This lever turns the fore-and-aft stroke of a pushrod into the sideways stroke that sets the tail rotor's pitch on a small model helicopter.

- Pivot at the origin, axis vertical: two flanged ball bearings, bore 1.5, outside 4, flange 5 x 0.4. Each outer ring is 1.2 wide and centred on an inner ring 2 wide. The inner rings meet at mid-height and are clamped by a screw.
- Output: a 3.5 mm ball on a vertical stud, 13 mm from the pivot.
- Input: a ball with an M1.4 stud, 11 mm from the pivot, at a right angle to the output.
- Swing 13° each way; the pushrod gives up to 23 N.
- Play at the output shows directly as tail wander.
- Used outdoors; 3,000 a year.

Play matters most here, so I mill it from 6061-T6 and ream both bores in the same set-up as the thread. The pivot bore is 3.99 mm, a light press for the 4 mm bearings, and the output eye is 3.52 on the 3.5 ball.

The bearings fix the thickness. With their inner rings touching, the outer faces of the flanges stand 3.2 mm apart; less two flanges of 0.4, that leaves 2.4 mm. The boss is 5.6 across, so the 5 mm flanges seat fully. Both bores are chamfered 0.2 from each side; at the pivot that clears the corner under a flange.

The input arm tapers from 3.8 to 3.2 mm. Just outside the boss, 23 N at 8.2 mm on a section 3.65 wide and 2.4 thick gives 35 MPa, far below the alloy's yield. The M1.4 thread runs through the full 2.4 mm.

The model, in CadQuery:

```python
"""Bellcrank."""

import math
import cadquery as cq

M1_4 = 1.4
PIVOT_BEARING = (1.5, 4, 2, 2.8)
LEVER_BEARING, LEVER_FLANGE = (1.5, 4, 1.2, 2), (5, 0.4)  # one from each side of a lever, which is shut in between their flanges
FINE_LEAD_IN = 0.2  # the chamfer under a bearing's flange
PRESSED = -0.01
PIVOT_D = PIVOT_BEARING[1] + PRESSED
LEVER_T = LEVER_BEARING[3] + LEVER_BEARING[2] - 2 * LEVER_FLANGE[1]
BALL_D = 3.5
RING_D = 5
ARM_END = 3.2
ARM_BOSS = 5.6
CRANK_X, CRANK_ARM = 13, 11


def lever(eye, end):
    """Two circles (u, v, diameter), joined by their tangents."""
    (u, v, d), (p, q, e) = eye, end
    heading, spread = math.atan2(q - v, p - u), math.acos((d - e) / 2 / math.hypot(p - u, q - v))

    def rim(a, b, size, angle):
        return (a + size / 2 * math.cos(heading + angle), b + size / 2 * math.sin(heading + angle))

    return (
        cq.Workplane("XY", origin=(0, 0, -LEVER_T / 2))
        .moveTo(*rim(u, v, d, -spread))
        .lineTo(*rim(p, q, e, -spread))
        .threePointArc(rim(p, q, e, 0), rim(p, q, e, spread))
        .lineTo(*rim(u, v, d, spread))
        .threePointArc(rim(u, v, d, math.pi), rim(u, v, d, -spread))
        .close()
        .extrude(LEVER_T)
    )


CRANK_EYE = BALL_D + 0.02  # reamed for the output ball

crank = (
    cq.Workplane("XY", origin=(0, 0, -LEVER_T / 2))
    .circle(ARM_BOSS / 2)
    .extrude(LEVER_T)
    .union(lever((0, 0, 3.8), (-CRANK_X, 0, 3.6)))
    .union(lever((0, 0, 3.8), (0, CRANK_ARM, ARM_END)))
    .union(
        cq.Workplane("XY", origin=(-CRANK_X, 0, -LEVER_T / 2))
        .circle((RING_D + 0.2) / 2)
        .extrude(LEVER_T)
    )
)

# through bores, with a lead-in from each side
crank = (
    crank.faces(">Z").workplane(origin=(0, 0, 0))
    .moveTo(0, 0).hole(PIVOT_D)
    .moveTo(-CRANK_X, 0).hole(CRANK_EYE)
    .edges("%CIRCLE").filter(lambda e: e.IsClosed())
    .chamfer(FINE_LEAD_IN)
)

# tapped hole
crank = (
    crank.faces(">Z").workplane(origin=(0, 0, 0))
    .moveTo(0, CRANK_ARM).hole(M1_4)
)

result = crank
```
